- Two drains in the floor of a pool cleaner's dirt tray need a valve each: 80,000 a year.
- It lets water out when the cleaner is lifted from the pool and closes when the pump draws on the tray.
- Datum: middle of the drain, on the underside of the tray's floor.
- Drain: a field of slots, 38.3 mm across and 14.1 mm fore and aft.
- Tray floor: 3.4 mm thick, with two 3 mm holes at (±12, −13) mm.
- Room: 11 mm down to the pool floor. Inside the tray, a screen begins 4 mm from the holes' centres.
- Opening load: up to 48 mm of water, about 0.17 N over the slots.
- Chlorinated water and sun; fitted by hand from below.

With only 0.17 N to open it, a hinge with friction is a risk. A soft sheet that bends needs none. Pressed silicone stays supple in chlorinated water, and it strips off undercuts in the mould.

The sheet is 44 x 26 mm and 1.2 mm thick. It covers the slots with at least 1.9 mm to spare on every side. Two 3 mm pegs are moulded on at one edge, and the rest is free to hang open.

Each peg is 3.4 mm long up to its barb, the thickness of the floor. The barb is 4 mm across and tapers to 1.8 mm, so it finds the 3 mm hole, squeezes through and holds without a screw. A worn flap pulls out and a new one pushes in.

The model, in CadQuery:

```python
"""Drain flap."""

import cadquery as cq

HULL_T = 3.4
DRAIN_PEGS = [(-12, -13), (12, -13)]
DRAIN_T = 1.2


def turned(points):
    """The solid of this (radius, z) profile."""
    return cq.Workplane("XZ").polyline(points).close().revolve(360, (0, 0), (0, 1))


flap = (
    cq.Workplane("XY")
    .center(0, -4)
    .rect(44, 26)
    .extrude(-DRAIN_T)
    .edges("|Z")
    .fillet(4)
)
peg = turned([(0, 0), (1.5, 0), (1.5, HULL_T), (2, HULL_T), (2, HULL_T + 0.5), (0.9, HULL_T + 3), (0, HULL_T + 3)])
for x, y in DRAIN_PEGS:
    flap = flap.union(peg.translate((x, y, 0)))

result = flap
```
